- Housing of a small hand-turned stopcock that shuts one finger's air off.
- Datum: where the air's axis (y) crosses the turning axis (z, up).
- Supply side: an ABS manifold, into which the housing is solvent-cemented. It has a flat face at y = -6.5 with a pocket 7.06 wide, 5.06 high and 1.2 deep, then a 4.26 hole through the rest of a 3 mm wall.
- Finger side: soft tube, 6 x 3.5, along +y.
- Rubber liner: 7.1 outside, 5.4 high, centred on the datum, with grooves 1.8 wide and 0.75 deep at ±x. It presses outward with about 0.8 MPa.
- Plug, from above: 4.5 bead at z = -5.4 to -5.05; 6.8 collar from z = 3.5 to 5.5, with two lugs 2 wide reaching 4.4. It turns 90°, and users force it with 0.3 N m.
- Room: next stopcock 16.3 away in x; a flange 7 below.
- 80,000 a year.

Everything here meets in one barrel, so I mould it in one piece of ABS with the spigot and tube barb on it.

The barrel is 9.8 outside and 7.0 inside. The liner's 0.8 MPa on a 3.5 radius and a 1.4 wall makes about 2 MPa on average and 2.5 at the bore, low enough for ABS to bear for years. Two keys, 1.6 wide and 0.45 deep, enter the liner's grooves and keep its ports in line.

At the bottom a ledge supports the liner. Its 4.1 hole lets the 4.5 bead snap through and then holds the plug down, with no extra part.

The mouth is cut away 2.2 deep in two opposite quarters. The lugs turn there, and the wall left standing stops them at 0 and 90°.

Behind the barrel a 7 x 5 key enters the pocket and takes the twist; the 4.2 spigot beyond it only carries air. The barb swells to 4.7 for the 3.5 tube.

CAD program (CadQuery, mm):

```python
"""Valve body. The origin lies on the turning axis, 8.5 below the air's axis."""

import math
import cadquery as cq

PIN_DRAFT = 0.6
BARB_D = 4.1
BARB_L = 7
BARB_RISE = 0.3
AIRWAY_D = 2
MANIFOLD_INSET = 0.5
MANIFOLD_FRONT = 3
PORT_Z = 8.5
VALVE_Y = 6
BARREL_D, BARREL_BORE, BARREL_Z, LEDGE_H = 9.8, 7, (3.6, 14), 1.6
SPIGOT_D, VALVE_KEY = 4.2, (7, 5, 1.2)  # the rectangular key clocks a valve in the manifold and takes the hand's load
PLUG_D, PLUG_CATCH = 4.6, 0.2
LINER_H = 5.4
LINER_KEY = (1.6, 0.45)
STOP_W, STOP_H = 2, 2  # two lugs, for 0.3 N m
VALVE_PORT_Y = BARREL_D / 2 + 0.1


def turned(profile):
    """A solid of revolution about z from (radius, z)."""
    return cq.Workplane("XZ").polyline(profile).close().revolve(360, (0, 0, 0), (0, 1, 0))


def turned_forward(profile, y=0):
    """A solid of revolution about the air's axis from (radius, distance forward of y)."""
    return (
        cq.Workplane("XY", origin=(0, y, PORT_Z))
        .polyline(profile)
        .close()
        .revolve(360, (0, 0, 0), (0, 1, 0))
    )


def barb(d=BARB_D):
    """A hose tail that stands on the valve's port; its root sinks into what carries it."""
    r = d / 2
    return turned_forward(
        [(0, -1), (r, -1), (r, 3), (r + BARB_RISE, 3), (r + BARB_RISE, 3.5), (r - 0.05, BARB_L), (0, BARB_L)],
        VALVE_PORT_Y,
    )


def core_pin(d, start, end):
    """A bore that is d across at start and widens toward end."""
    grow = abs(end - start) * math.tan(math.radians(PIN_DRAFT))
    return turned_forward([(0, start), (d / 2, start), (d / 2 + grow, end), (0, end)])


SHOULDER_Y = -VALVE_Y - MANIFOLD_INSET


def valve_key():
    """The rectangular key of a valve body with the spigot behind it."""
    wide, high, deep = VALVE_KEY
    r, end = SPIGOT_D / 2, -MANIFOLD_FRONT
    key = cq.Workplane("XY", origin=(0, SHOULDER_Y - deep, PORT_Z)).box(
        wide, deep - SHOULDER_Y, high, centered=(True, False, True)
    )
    spigot = turned_forward([(0, end), (r - 0.3, end), (r, end + 0.3), (r, -deep), (0, -deep)], SHOULDER_Y)
    return key.union(spigot)


def tapered_r(d, z):
    """Plug and barrel share one taper; d is the diameter at the port."""
    return d / 2 + (z - PORT_Z) * math.tan(math.radians(PIN_DRAFT))


BEAD_R = tapered_r(PLUG_D, BARREL_Z[0])
MOUTH_Z = BARREL_Z[1] - STOP_H - 0.2


def plug_seat():
    """The barrel's bore: a lead-in at the top, two keys, and at the bottom a ledge that carries the liner and catches the plug's bead."""
    (low, high), (key_w, key_depth) = BARREL_Z, LINER_KEY
    ledge_r, floor, top_r = BEAD_R - PLUG_CATCH, low + LEDGE_H, tapered_r(BARREL_BORE, high)
    room = turned([
        (0, low), (ledge_r, low), (ledge_r, low + LEDGE_H / 2), (BEAD_R + 0.15, floor), (tapered_r(BARREL_BORE, floor), floor),
        (top_r, high - 0.3), (top_r + 0.3, high), (0, high),
    ])
    keys = (
        cq.Workplane("XY", origin=(0, 0, floor))
        .pushPoints([(BARREL_BORE / 2, 0), (-BARREL_BORE / 2, 0)])
        .rect(2 * key_depth, key_w)
        .extrude(LINER_H, taper=PIN_DRAFT)
    )
    return room.cut(keys)


low, high = BARREL_Z
part = (
    turned([(0, low), (BARREL_D / 2 - 0.1, low), (BARREL_D / 2, PORT_Z), (BARREL_D / 2 - 0.1, high), (0, high)])
    .union(valve_key())
    .union(barb())
    .cut(plug_seat())
    .cut(core_pin(AIRWAY_D, 0, VALVE_PORT_Y + BARB_L))
    .cut(core_pin(AIRWAY_D, 0, SHOULDER_Y - MANIFOLD_FRONT))
)

# the quarters in which the plug's lugs run
quarter = cq.Workplane("XY", origin=(-STOP_W / 2, -STOP_W / 2, MOUTH_Z)).box(BARREL_D, BARREL_D, BARREL_D, centered=False)
result = part.cut(quarter).cut(quarter.rotate((0, 0, 0), (0, 0, 1), 180))
```
